Please design the connector plate that closes the rear of a robot's base. Positions are (y, z) in mm from the base's middle at table level.

Above its 15 mm high feet, the base's end is 126 mm wide up to z = 60, widens to 168 mm at z = 104 and ends at z = 136. It has M4 threads at (0, 7), (±56, 7), (±60, 65) and (±75, 127).

The harness fixes these places:
- power connector, M32 thread, (0, 44)
- signal connector, M20, (56, 100)
- four M12 panel parts, (±45, 33) and (±45, 57)
- 15-pin D-sub, shell size A, (0, 95), fitted from outside, with M3 jack posts 33.3 mm apart
- circuit tray behind, two M4 screws, (±27, 28)

Both round connectors' shells must be earthed to the plate through their toothed nuts. It sees plugging by hand, indoors. We need 800 a year.

It is a flat panel full of holes, so it is laser-cut from 2 mm 5052, tumbled and anodised clear. Nothing is folded or tapped: the connectors bring their own nuts, and the base and tray have threads.

Above the feet the sides follow the base's section, so the plate ends flush with it. The lower edge stops 1 mm above the table, so that the plate can't hold the base off its seat.

Round connector holes are 0.3 mm over their threads and screw holes are 4.5 mm. The D-sub window is 28.8 × 11.4 mm with a notch at each end for a jack post's stud.

The narrowest strip between the M12 holes is 24 − 12.3 = 11.7 mm, ample for hand loads in 2 mm sheet. The toothed nuts cut through the anodising and earth the shells.

The part in build123d (millimetres):

```python
"""Rear plate."""

import math
from build123d import *

CLEAR = {3: 3.4, 4: 4.5, 5: 5.5, 6: 6.6, 8: 9}


def filleted(corners):
    """The outline of an anticlockwise polygon whose corners (x, y, radius) are rounded."""
    circles = []
    for before, (x, y, r), after in zip(corners[-1:] + corners[:-1], corners, corners[1:] + corners[:1]):
        a, b = (Vector(before[:2]) - (x, y)).normalized(), (Vector(after[:2]) - (x, y)).normalized()
        centre = Vector(x, y) + (a + b).normalized() * (r / math.sin(math.acos(a.dot(b)) / 2))
        circles.append((centre.X, centre.Y, math.copysign(r, b.cross(a).Z)))
    return circles


def mirrored(half):
    """The corners of a section from those of its right half."""
    return half + [(-x, y, r) for x, y, r in reversed(half)]


def tangents(outline):
    """The straight runs of an outline, from each circle to the next."""
    runs = []
    for (x0, y0, r0), (x1, y1, r1) in zip(outline, outline[1:] + outline[:1]):
        a = math.atan2(y1 - y0, x1 - x0) - math.acos((r0 - r1) / math.hypot(x1 - x0, y1 - y0))
        runs.append(((x0 + r0 * math.cos(a), y0 + r0 * math.sin(a)), (x1 + r1 * math.cos(a), y1 + r1 * math.sin(a))))
    return runs


def face_of(outline):
    if len(outline) == 1:
        x, y, r = outline[0]
        return Face(Wire.make_circle(r, Plane((x, y, 0))))
    runs, edges = tangents(outline), []
    for (start, end), (following, _) in zip(runs, runs[1:] + runs[:1]):
        edges.append(Edge.make_line(start, end))
        if math.dist(end, following) > 1e-6:
            edges.append(Edge.make_tangent_arc(end, Vector(end) - Vector(start), following))
    return Face(Wire(edges))


BASE_HEIGHT = 136
BASE_SHOULDER = 84
BASE_WAIST = 63
BASE_FLANK = [(BASE_WAIST, 60, 40), (BASE_SHOULDER, 104, 70), (BASE_SHOULDER, BASE_HEIGHT, 12)]
PLATE_T = 2
PLATE_OUTLINE = filleted(mirrored([(BASE_WAIST, 1, 8), *BASE_FLANK]))
PLATE_SCREWS = [(0, 7)] + [(side * y, z) for y, z in ((56, 7), (60, 65), (75, 127)) for side in (-1, 1)]
FITTING_THREAD = 32
CONNECTOR_AT = (0, 44)
SIGNAL_AT = (56, 100)
SIGNAL_THREAD = 20
REAR_AIR, REAR_NETWORK, REAR_DSUB = [(-45, 57), (45, 33), (-45, 33)], (45, 57), (0, 95)
PORT_THREAD = 12
DSUB_WINDOW = (28.8, 11.4)
DSUB_PITCH = 33.3
DSUB_NOTCH = 3.2
TRAY_Z = 16
TRAY_SCREW = (27, 12)


def dsub_cutout():
    """The window for the rear shell, with a notch at each end for a jack post."""
    (x, y), end, notch = (size / 2 for size in DSUB_WINDOW), (DSUB_PITCH + DSUB_NOTCH) / 2, DSUB_NOTCH / 2
    corners = mirrored([(x, -y, 1.5), (x, -notch, 0.5), (end, -notch, 1.5), (end, notch, 1.5), (x, notch, 0.5), (x, y, 1.5)])
    return filleted(corners[-1:] + corners[:-1])


def slab(outline, z0, z1, mode=Mode.ADD, plane=Plane.XY):
    return extrude(plane.offset(z0) * face_of(outline), z1 - z0, dir=plane.z_dir, mode=mode)


def round_holes(points, d):
    return [[(x, y, d / 2)] for x, y in points]


def blank(outline, cutouts, thickness):
    """A flat piece of sheet with its cut-outs."""
    slab(outline, 0, thickness)
    add([slab(cutout, 0, thickness, Mode.PRIVATE) for cutout in cutouts], mode=Mode.SUBTRACT)


FRONT_PLATE_CUTOUTS = round_holes(PLATE_SCREWS, CLEAR[4])
TRAY_SCREWS = [(side * TRAY_SCREW[0], TRAY_Z + TRAY_SCREW[1]) for side in (-1, 1)]
REAR_PLATE_CUTOUTS = (FRONT_PLATE_CUTOUTS + round_holes(TRAY_SCREWS, CLEAR[4]) + round_holes([CONNECTOR_AT], FITTING_THREAD + 0.3) + round_holes([SIGNAL_AT], SIGNAL_THREAD + 0.3)
                      + round_holes(REAR_AIR + [REAR_NETWORK], PORT_THREAD + 0.3) + [[(REAR_DSUB[0] + x, REAR_DSUB[1] + y, r) for x, y, r in dsub_cutout()]])

with BuildPart() as plate:
    blank(PLATE_OUTLINE, REAR_PLATE_CUTOUTS, PLATE_T)

result = plate.part
```
